This shaft carries everything that turns in a 54 Nm, 3,500 rpm servo motor, with 5.5 kN of side load and 2.4 kN of thrust on a pinion 72.5 mm ahead of the mounting face, our datum. Going rearward it takes the pinion's 17.04 x 25 mm shank and M8 x 65 screw (head seat at -83, shaft end at -62), an oil seal for 30 mm at -60 to -52, an M35 x 1.5 locknut 8 mm wide, a 35 mm bearing at -39 to -18, a 38 mm rotor core with end rings at 13 to 134.2, a keyed 30 mm brake hub at 148 to 168, a 25 mm bearing at 177 to 192, and a 12.7 mm resolver rotor at 199 to 215 with an M10 x 1 nut. Core and resolver must be clocked to each other, and a fitter turns the shaft by hand from the rear; 3,000 a year.

The pinion's overhang sizes the front. At the groove ahead of the bearing, 32.7 mm outside and 17.6 inside, bending under the side load is 5,500 x 35 / 3,145 = 61 MPa, and the thrust adds only a few more. That is low for 42CrMo4, which also hardens well where the seal runs.

The shaft is turned from bar between chuck and centre. Diameters step up to a 44 mm body and down again, so the bearings, core, hub and resolver slide on from their own ends and are stopped by shoulders. Seats and pinion socket are ground in one holding, which keeps the pinion true to the bearings; relief grooves let the wheel run out.

The core's seat is 38.06 mm, so the press fit carries the torque and its key only sets the angle. All three keyways lie in one line, milled in one setting, so the resolver agrees with the core. Circlip grooves follow the hub and the rear bearing. A 5 mm hexagon socket in the tail takes the fitter's key.

The part in build123d (millimetres):

```python
"""Shaft."""

from math import radians, tan
from build123d import *

FRONT_BEARING, FRONT_Z = (35, 80, 21), -39  # 6307
REAR_BEARING, REAR_BEARING_Z = (25, 52, 15), 177  # 6205
SHEET, SHEETS, STACK_Z = 0.35, 312, 19
RING_T = 6
CORE_SEAT, SHAFT_D, SHOULDER_D, TAIL_D = 38, 44, 36, 17
TRACK_D = 30
LOCKNUT = (35, 52, 8)
CLIP_30, CLIP_25 = (28.6, 1.5), (23.9, 1.2)  # DIN 471: groove, thickness
HUB_KEY, CORE_KEY, RESOLVER_KEY = (8, 7, 18, 4), (4, 4, 28, 2.5), (3, 3, 8, 1.8)  # DIN 6885: width, height, length, depth in the shaft
TAIL_THREAD, TAIL_Z, TAIL_HEX = 10, 221, 5
PINION_END, PINION_W = -62, 21
SHANK_D = 17
SHANK_L = 25
SOCKET_DRILL, SOCKET_L, GRIND_RELIEF = 16, 27.5, 1.5
PINION_SCREW_L = 65
HUB_BORE = 30
HUB_Z = 148
HUB_L = 20
RESOLVER_BORE = 12.7
RESOLVER_Z = 199
RESOLVER_L = 16
PITCH = {3: 0.5, 4: 0.7, 5: 0.8, 6: 1, 8: 1.25, 10: 1.5}  # ISO 261, coarse
PRESS_FIT = 0.06
STACK_L = SHEET * SHEETS
STACK_END = STACK_Z + STACK_L
BEARING_END = FRONT_Z + FRONT_BEARING[2]
WAVE_Z = REAR_BEARING_Z + REAR_BEARING[2]
NUT_Z = RESOLVER_Z + RESOLVER_L
SHAFT_Z = PINION_END
PINION_Z = PINION_END - PINION_W
LOCKNUT_Z = FRONT_Z - LOCKNUT[2]
KEYWAYS = {key: (d / 2 - key[3], z) for key, d, z in ((HUB_KEY, HUB_BORE, HUB_Z + HUB_L / 2), (CORE_KEY, CORE_SEAT, STACK_END), (RESOLVER_KEY, RESOLVER_BORE, RESOLVER_Z + RESOLVER_L / 2 - 0.5))}


def outline(points, plane=Plane.XY):
    """A sketch through the points; a third number rounds that corner."""
    with BuildSketch() as sketch:
        with BuildLine():
            Polyline([p[:2] for p in points], close=True)
        make_face()
        for x, y, radius in (p for p in points if len(p) > 2):
            fillet(sketch.vertices().sort_by_distance((x, y, 0))[0], radius)
    face = sketch.faces()[0]
    return plane * (face if face.normal_at().Z > 0 else -face)


def section(points):
    """Half of a round piece, as (radius, z)."""
    return outline(points, Plane.XZ)


def ring(bore, d, z0, z1, inner=0.0, outer=0.0):
    """The section of a ring with chamfered edges."""
    r0, r1 = bore / 2, d / 2
    inside = [(r0 + inner, z1), (r0, z1 - inner), (r0, z0 + inner), (r0 + inner, z0)] if inner else [(r0, z1), (r0, z0)]
    outside = [(r1 - outer, z0), (r1, z0 + outer), (r1, z1 - outer), (r1 - outer, z1)] if outer else [(r1, z0), (r1, z1)]
    return section(inside + outside)


def holes(places, d, z, depth, mouth=0.0, point=False):
    """Holes from the face at z; a negative depth runs toward the front. mouth: a chamfer; point: the drill's cone."""
    way, r = (1 if depth > 0 else -1), d / 2
    rim = [(r + mouth, z), (r, z + way * mouth)] if mouth else [(r, z)]
    with BuildPart() as hole:
        revolve(section([(0, z), *rim, (r, z + depth), (0, z + depth + way * r * tan(radians(20)) * point)]), Axis.Z)
    return [Pos(x, y) * hole.part for x, y in places]


def tapped(places, d, z, depth):
    """Blind threads at their major diameter, with the tap drill running three pitches on."""
    way, pitch = (1 if depth > 0 else -1), PITCH[d]
    r, core, end = d / 2, (d - pitch) / 2, z + depth + way * 3 * pitch
    with BuildPart() as hole:
        revolve(section([(0, z), (r, z), (r, z + depth), (core, z + depth), (core, end), (0, end + way * core * tan(radians(20)))]), Axis.Z)
    return [Pos(x, y) * hole.part for x, y in places]


def lean(length, angle):
    return length * tan(radians(angle))


def shaft_outside(stock=0.0):
    """The shaft from its front end to its tail, without grooves; stock lies on what is ground."""
    track, front, core, hub = TRACK_D / 2 - 0.02 + stock, FRONT_BEARING[0] / 2 + 0.0025 + stock, (CORE_SEAT + PRESS_FIT) / 2 + stock, HUB_BORE / 2 - 0.005 + stock
    rear, sensor, shoulder, body = REAR_BEARING[0] / 2 + 0.0025 + stock, RESOLVER_BORE / 2 - 0.005 + stock, SHOULDER_D / 2, SHAFT_D / 2
    collar, core_end, rear_end, sensor_end, thread = STACK_Z - RING_T, STACK_END + RING_T + 2, WAVE_Z + 4.5, NUT_Z - 2, TAIL_THREAD / 2
    nut, nut_end = LOCKNUT[0] / 2, LOCKNUT_Z - 1.5
    return [(track - 0.7 - stock, SHAFT_Z), (track, SHAFT_Z + 1.5 + 2 * stock), (track, nut_end), (nut - 1, nut_end), (nut, nut_end + 1), (nut, FRONT_Z),
            (front, FRONT_Z + 1), (front, BEARING_END), (body - 0.5, BEARING_END), (body, BEARING_END + 0.5),
            (body, collar), (core, collar), (core, core_end - 3 * stock), (shoulder, core_end + 3), (shoulder, HUB_Z), (hub, HUB_Z), (hub, REAR_BEARING_Z - 0.6 - stock), (hub - 0.6 - stock, REAR_BEARING_Z),
            (rear, REAR_BEARING_Z), (rear, rear_end - 0.8 - 1.6 * stock), (rear - 0.5 - stock, rear_end), (TAIL_D / 2, rear_end), (TAIL_D / 2, RESOLVER_Z), (sensor, RESOLVER_Z),
            (sensor, sensor_end - 0.4 - stock), (sensor - 0.4 - stock, sensor_end), (thread, sensor_end), (thread, TAIL_Z - 0.7), (thread - 0.7, TAIL_Z)]


SHAFT_GROOVES = [(TRACK_D - 0.6, LOCKNUT_Z - 3, LOCKNUT_Z - 1.5), (LOCKNUT[0] - 2.3, FRONT_Z - 0.9, FRONT_Z + 1.5),
                 (FRONT_BEARING[0] - 0.6, BEARING_END - 2, BEARING_END), (CORE_SEAT - 0.6, STACK_Z - RING_T, STACK_Z - RING_T + 1.5),
                 (HUB_BORE - 0.6, HUB_Z, HUB_Z + 1.5), (CLIP_30[0], HUB_Z + HUB_L, HUB_Z + HUB_L + CLIP_30[1] + 0.1), (REAR_BEARING[0] - 0.6, REAR_BEARING_Z, REAR_BEARING_Z + 1.5),
                 (CLIP_25[0], WAVE_Z, WAVE_Z + CLIP_25[1] + 0.1), (RESOLVER_BORE - 0.5, RESOLVER_Z, RESOLVER_Z + 1.5), (TAIL_THREAD - 1.5, NUT_Z - 2, NUT_Z)]
SOCKET_RELIEF = (SHANK_D + 0.6, SHAFT_Z + SHANK_L + 1 - GRIND_RELIEF, SHAFT_Z + SHANK_L + 1)


def pinion_socket(stock=0.0):
    """The seat in the shaft's end, from its chamfer to its floor."""
    r = SHANK_D / 2
    return [(r + 0.4, SHAFT_Z), (r - stock, SHAFT_Z + 0.4 + stock), (r - stock, SOCKET_RELIEF[2])]


def parallel_key(sizes):
    width, height, length, _ = sizes
    with BuildPart() as key:
        with BuildSketch(Plane.YZ):
            SlotOverall(length, width, rotation=90)
        extrude(amount=height)
    return key.part


socket = SHAFT_Z + SOCKET_L
with BuildPart() as shaft:
    revolve(section([(0, SHAFT_Z), *shaft_outside(), (0, TAIL_Z)]), Axis.Z)
    for root, z0, z1 in SHAFT_GROOVES:
        revolve(ring(root, SHAFT_D + 2, z0, z1), Axis.Z, mode=Mode.SUBTRACT)
    add(holes([(0, 0)], SOCKET_DRILL, SHAFT_Z, SOCKET_L, point=True), mode=Mode.SUBTRACT)
    revolve(section([(0, SHAFT_Z), *pinion_socket(), (0, SOCKET_RELIEF[2])]), Axis.Z, mode=Mode.SUBTRACT)
    revolve(ring(SOCKET_DRILL - 1, *SOCKET_RELIEF), Axis.Z, mode=Mode.SUBTRACT)
    add(tapped([(0, 0)], 8, socket, PINION_Z + PINION_SCREW_L + 3 - socket), mode=Mode.SUBTRACT)
    add(holes([(0, 0)], TAIL_HEX, TAIL_Z, -TAIL_HEX - 1, point=True), mode=Mode.SUBTRACT)
    revolve(section([(0, TAIL_Z), (TAIL_HEX / 2 + 0.5, TAIL_Z), (0, TAIL_Z - lean(TAIL_HEX / 2 + 0.5, 60))]), Axis.Z, mode=Mode.SUBTRACT)  # centre
    with BuildSketch(Plane.XY.offset(TAIL_Z)):
        RegularPolygon(TAIL_HEX / 2, 6, major_radius=False)
    extrude(amount=1 - TAIL_HEX, mode=Mode.SUBTRACT)  # to turn the rotor by hand
    for key, (floor, z) in KEYWAYS.items():
        with Locations((floor, 0, z)):
            add(parallel_key(key), mode=Mode.SUBTRACT)

result = shaft.part
```
